A 2.5-inch drive is to hang flat outside the wall of a drive cage in a server case, its base facing away from the wall, held along both long sides by one of these each. Taking the drive's middle on the wall as datum, its M3 base holes are 38.3 to either side along the drive and 30.86 across it; the drive is 69.85 wide, up to 15 thick and weighs no more than 0.2 kg. The wall is flat sheet, and its other side must stay free of raised heads because larger drives slide there. Production is 6,000 a year, two to a case.

The drive screws from its base, so the bracket must reach out past it and turn back in. That makes a Z of 1.2 mm galvanised steel, laser-cut and folded twice. With 2 N to carry, thinner sheet would do, but this thickness is stiff to handle and folds cleanly.

The outer lip's inner face is 18.8 from the wall, so a 15 mm drive keeps 3.8 of air behind it. The web passes 2.4 outside the drive's edge. The lip is cut away in the middle and leaves two ears 9 wide, each with a 3.5 hole.

The foot lies on the wall with two rivet holes 50 apart, 46 from the drive's middle. The rivets' blind ends therefore form beside the drive, and their flush heads sit on the wall's other side. The bracket is symmetrical along its length, so turned half round it serves the opposite edge.

The part in CadQuery (millimetres):

```python
"""Drive bracket. One of a pair that carries a 2.5-inch drive outside the cage; the origin is the drive's middle, on the wall."""

import cadquery as cq

T = 1.2                                   # shell sheet; every inside radius is one thickness
SSD_HOLES = (76.6, 61.72)
SSD_OUT = 20
SIDES = (1, -1)
SSD_RIVETS = [(y, 46) for y in (-25, 25)]
RIVET_HOLE = 3.4                          # on the blind side

y, z = SSD_HOLES[0] / 2, SSD_HOLES[1] / 2
shelf = z + 6.5

bracket = (
    cq.Workplane("XZ")
    .moveTo(-SSD_OUT, z - 4.5)
    .lineTo(-SSD_OUT, shelf - T)
    .tangentArcPoint((2 * T, 2 * T))
    .lineTo(-2 * T, shelf + T)
    .tangentArcPoint((T, T))
    .lineTo(-T, 51)
    .lineTo(0, 51)
    .lineTo(0, shelf + 2 * T)
    .tangentArcPoint((-2 * T, -2 * T))
    .lineTo(-SSD_OUT + 2 * T, shelf)
    .tangentArcPoint((-T, -T))
    .lineTo(-SSD_OUT + T, z - 4.5)
    .close()
    .extrude(y + 4.5, both=True)
)

notch = cq.Workplane("XY").box(3.4, 2 * y - 9, 14).translate((-SSD_OUT + 1.7, 0, z + 2))
rivet_holes = cq.Workplane("YZ").pushPoints(SSD_RIVETS).circle(RIVET_HOLE / 2).extrude(-T)
drive_holes = (
    cq.Workplane("YZ", origin=(-SSD_OUT, 0, 0))
    .pushPoints([(s * y, z) for s in SIDES])
    .circle(3.5 / 2)
    .extrude(T)
)

result = bracket.cut(notch).cut(rivet_holes).cut(drive_holes)
```
